Each of the twelve stator slots in a servo motor needs insulation between its enamelled wires and the iron. That makes 240,000 pieces a year.
- The slot lies between two straight teeth, 10 mm wide and 30° apart. Measured from the motor's axis along a tooth, it runs from 38.3 to 53.3 mm. Its corners have a radius of 0.5.
- The mouth toward the rotor is 3.2 mm wide, and a winding needle passes through it. It must stay fully open.
- The stack is 56 mm long. A plastic ring at each end has cuffs 2.6 mm high that repeat the slot's shape and can back the insulation. Above its cuffs the ring overhangs the insulation, which must end below that height.
- The drive puts about 310 V on the winding, which runs well above 100 °C.
- Every tenth of a millimetre is lost to copper. The piece goes in endways before winding.

Polyester film 0.25 mm thick insulates and takes little from the copper. It is cut flat on a steel-rule die and creased hot over a form, because a cold fold would spring open and close the needle's lane.

Five creases follow the slot: two under the tooth tips, two at the root and a shallow one in the middle of the floor. Their outside radius of 0.65 mm clears the 0.5 mm corners in the iron.

Two lips lie under the tooth tips and stop 0.3 mm short of the mouth's edges. A die-cut and creased lip scatters by about 0.2 mm, so one that stopped only 0.05 mm short could stand 0.15 mm into the mouth. From 0.3 mm, at least 0.1 mm is left on each side, and the full 3.2 mm stays open.

The liner is 61 mm long, so it stands 2.5 mm out of each end of the stack. That is the creepage path from wire to iron, and the end rings' cuffs back it.

The model, in build123d:

```python
"""Slot liner."""

import math
from build123d import *

DRAFT = 1
TEETH = 12
SHEET, SHEETS = 0.5, 112
STACK_L = SHEET * SHEETS
TOOTH_W = 10
TOOTH_TIP, TOOTH_ROOT = 38.3, 53.3  # from the axis, along the tooth
LINER_T, LINER_R, LINER_LIP = 0.25, 0.4, 3.3  # the lips stop 0.3 short of the mouth, as cut and crease scatter by 0.2
LINER_LAP = 2.5  # the liner stands out of both ends of the stack, as creepage from wire to iron
LINER_L = STACK_L + 2 * LINER_LAP


def polar(radius, angle):
    return radius * math.cos(math.radians(angle)), radius * math.sin(math.radians(angle))


def turned_by(point, angle):
    c, s = polar(1, angle)
    return point[0] * c - point[1] * s, point[0] * s + point[1] * c, *point[2:]


def lean(height, angle=DRAFT):
    return height * math.tan(math.radians(angle))


def outline(points):
    """A face from corners (x, y) or (x, y, radius)."""
    with BuildSketch() as flat:
        with BuildLine():
            Polyline(*[p[:2] for p in points], close=True)
        make_face()
        for radius in sorted({p[2] for p in points if len(p) > 2 and p[2]}):
            spots = [Vector(p[:2]) for p in points if len(p) > 2 and p[2] == radius]
            fillet([v for v in flat.vertices() if any((Vector(v) - s).length < 1e-6 for s in spots)], radius)
    face = flat.sketch.face()
    return face if face.normal_at().Z > 0 else -face


HALF_SLOT = 180 / TEETH


def slot_wall(inset, lip):
    """One side of a slot that lies along x, from under the tooth's tip to the middle of the slot's floor."""
    flank, tip, root = TOOTH_W / 2 + inset, TOOTH_TIP + inset, TOOTH_ROOT - inset
    return [turned_by(p, -HALF_SLOT) for p in ((tip, flank + lip), (tip, flank), (root, flank), (root, lean(root, HALF_SLOT)))]


def mirrored(points):
    return [(p[0], -p[1], *p[2:]) for p in points[::-1]]


def liner_side(inset, radius):
    side = slot_wall(inset, LINER_LIP - inset)
    side = [side[0], *[(*p, radius) for p in side[1:]]]
    return side + mirrored(side[:-1])


with BuildPart() as liner:
    extrude(outline(liner_side(0, LINER_R + LINER_T) + liner_side(LINER_T, LINER_R)[::-1]), amount=LINER_L)

result = liner.part
```
